This lever reads the cam that turns a mechanical bird. Put the origin on its own pivot.

The pivot is a 1.96 mm shaft with a flat 0.65 mm from its axis, facing +y; lever and shaft must turn as one. The cam's axis lies at (−14.72, −8.50). At rest the centre of the lever's tip must be at (−9.27, 3.74), and the cam swings it out by 8.6°. The cam's outline lies 12.8 to 14.3 mm from the cam's axis, its tightest hollows have a radius of 0.6 mm, and it can rise within 30° of turn, so the lever must not foul a crest beside the tip.

The cam is brass, 1.0 mm thick, with other cams directly above and below it that may stand further out. A spring keeps the tip on the cam with about 2 N. It rubs there through every song, oiled, for years. Quantity: 150 a year.

Wear at the tip decides the material: hard spring steel strip, cut flat, against a softer cam. It is 0.6 mm thick, which leaves 0.2 mm to the cams above and below when it runs in the middle of its own.

The tip is rounded to 0.6 mm, so it reaches the bottom of the tightest hollows.

A straight arm from pivot to tip would pass about 12.9 mm from the cam's axis just beside the tip, where a rising crest would already strike it. So the arm runs further out to an elbow 2.3 mm from the tip, and the tip hooks inward from there. The arm's inner edge then stays 14.5 mm from the cam's axis, 0.2 clear of the highest crest.

The arm tapers from 2.6 mm wide at the pivot to 1.6 at the elbow. At the pivot 2 N × 10 mm gives about 30 MPa.

A boss of 3.8 mm surrounds a D-shaped hole, 2.0 mm with its flat 0.67 from the axis, which sets the lever's angle on the shaft only roughly: the play in the hole lets the lever rock about 3° either way, over 0.5 mm at the tip. So it is soft soldered to the shaft, in a jig that holds the shaft by its flat and the tip in its place, and the two turn as one.

CAD program (FreeCAD, mm):

```python
"""Turn follower."""

import math
import FreeCAD as App
import Part
from FreeCAD import Vector


def polar(centre, radius, angle):
    return (centre[0] + radius * math.cos(math.radians(angle)), centre[1] + radius * math.sin(math.radians(angle)))


def bearing(a, b):
    return math.degrees(math.atan2(b[1] - a[1], b[0] - a[0])) % 360


def seen_from(origin, point):
    return (point[0] - origin[0], point[1] - origin[1])


BARREL = (4, 5)
JOURNAL = 2
LEVER_CIRCLE = 17
NOSE_R = 0.6
FOLLOWER_T = 0.6
FLAT = 0.65
HUB_R = 1.9
ROOT_R = 1.3
ELBOW_R = 0.8
ANGLE, ARM, RADIUS, SIDE = 30, 10, 13.4, 1
PIVOT = polar(BARREL, LEVER_CIRCLE, ANGLE)


def nose():
    """Centre of a follower's nose, as drawn."""
    return polar(BARREL, RADIUS, ANGLE + SIDE * math.degrees(math.acos((LEVER_CIRCLE**2 + RADIUS**2 - ARM**2) / (2 * LEVER_CIRCLE * RADIUS))))


def hooked_arm(elbow, tip):
    """A tapering strip from the pivot round the elbow to the nose."""
    way1, side1 = bearing((0, 0), elbow), math.degrees(math.acos((ROOT_R - ELBOW_R) / math.dist((0, 0), elbow)))
    way2, side2 = bearing(elbow, tip), math.degrees(math.acos((ELBOW_R - NOSE_R) / math.dist(elbow, tip)))

    def at(centre, radius, angle):
        return Vector(*polar(centre, radius, angle), 0)

    root_out = at((0, 0), ROOT_R, way1 - side1)
    root_in = at((0, 0), ROOT_R, way1 + side1)
    out1, out2 = way1 - side1, way2 - side2
    elbow_start = at(elbow, ELBOW_R, out1)
    elbow_mid = at(elbow, ELBOW_R, (out1 + out2) / 2)
    elbow_end = at(elbow, ELBOW_R, out2)
    tip_out = at(tip, NOSE_R, way2 - side2)
    tip_mid = at(tip, NOSE_R, way2)
    tip_in = at(tip, NOSE_R, way2 + side2)
    # The two inner flanks touch the elbow's circle and meet in a sharp corner
    in1, in2 = way1 + side1, way2 + side2
    corner = at(elbow, ELBOW_R / math.cos(math.radians((in2 - in1) / 2)), (in1 + in2) / 2)

    edges = [
        Part.LineSegment(root_out, elbow_start).toShape(),
        Part.Arc(elbow_start, elbow_mid, elbow_end).toShape(),
        Part.LineSegment(elbow_end, tip_out).toShape(),
        Part.Arc(tip_out, tip_mid, tip_in).toShape(),
        Part.LineSegment(tip_in, corner).toShape(),
        Part.LineSegment(corner, root_in).toShape(),
        Part.LineSegment(root_in, root_out).toShape(),
    ]
    return Part.Face(Part.Wire(edges)).extrude(Vector(0, 0, FOLLOWER_T))


tip = nose()
elbow = polar(tip, 2.3, bearing(BARREL, tip) - SIDE * 12)

hub = Part.makeCylinder(HUB_R, FOLLOWER_T)
lever = hub.fuse(hooked_arm(seen_from(PIVOT, elbow), seen_from(PIVOT, tip))).removeSplitter()

# A D-hole for the shaft and its flat, which faces +y
chord = FLAT + 0.02
hole = Part.makeCylinder(JOURNAL / 2, FOLLOWER_T)
hole = hole.cut(Part.makeBox(2.4, 1, FOLLOWER_T, Vector(-1.2, chord, 0)))

result = lever.cut(hole)
Part.show(result)
```
